- The upper face of a carrier's tail cover, level with the loading deck to within 1 mm.
- Datum: the tail's outer end face and the centreline.
- It closes a welded sheet-steel shell that is 720 mm wide outside, with 48 mm outer radii at its two rear corners. It sits on the shell's upper edge.
- The deck plate begins 181.5 mm from the end face; a gap of about 3 mm must remain.
- Under the free edge, a ledge on the frame supports it from 144 mm inward, over 150 mm either side of the centreline.
- Two steel angles, 64 mm long and centred 190 mm either side, are fixed under the free edge and hold the tail to the frame.
- Load: a foot, 800 N, within that middle part.
- Water and fertiliser drip on it.
- 150 a year.

A foot between the end wall and the ledge stands on a span of about 142 mm: 800 N × 142 / 4 = 28 N m. Spread over a strip as wide as the span, a 3 mm plate sees 133 MPa, safe for S235; at 2 mm it would see 300 and stay bent. So it is 3 mm.

The outline follows the shell exactly, 720 wide with 48 mm corners, so the weld can be ground flush and no edge catches a crate. It ends at 178.5 mm, which leaves the 3 mm gap to the deck.

It is a flat laser-cut blank with no holes, so no water comes through it. Outside the ledge the free edge is less well supported; that part isn't meant to be stood on.

CAD program (build123d, mm):

```python
"""Tail top."""

import math
from build123d import *

LENGTH = 1800
WIDTH = 720
HALF, DECK_END, NOSE_L = WIDTH / 2, 740, 140
NOSE_Y = -DECK_END - NOSE_L
TAIL_Y = NOSE_Y + LENGTH
TAIL_L = TAIL_Y - DECK_END
CORNER_R = 48
SEAM = 3
CAP_T = 3


def sketch(corners, plane=Plane.XY):
    """A face through corners (u, v), or (u, v, radius) where the corner is round."""
    runs = []
    for before, here, after in zip([corners[-1], *corners], corners, [*corners[1:], corners[0]]):
        p = Vector(*here[:2])
        a, b = (Vector(*before[:2]) - p).normalized(), (Vector(*after[:2]) - p).normalized()
        r, half = here[2] if len(here) > 2 else 0, math.radians(a.get_angle(b)) / 2
        runs.append([p + a * (r / math.tan(half)), p + (a + b).normalized() * (r / math.sin(half) - r), p + b * (r / math.tan(half))] if r else [p])
    edges = []
    for run, following in zip(runs, [*runs[1:], runs[0]]):
        if len(run) == 3:
            edges.append(Edge.make_three_point_arc(*run))
        if (following[0] - run[-1]).length > 1e-6:
            edges.append(Edge.make_line(run[-1], following[0]))
    return plane * Face(Wire(edges))


def prism(corners, plane, start, end, mode=Mode.ADD):
    """Extrudes a sketch along its plane's normal."""
    extrude(sketch(corners, plane.offset(start)), end - start, dir=plane.z_dir, mode=mode)


def mirrored(half):
    """An outline that is symmetric about u = 0."""
    return [*half, *((-c[0], *c[1:]) for c in reversed(half))]


def cap_top(length):
    prism(mirrored([(HALF, length - SEAM / 2), (HALF, 0, CORNER_R)]), Plane.XY, 0, CAP_T)


with BuildPart() as part:
    cap_top(TAIL_L)

result = part.part
```
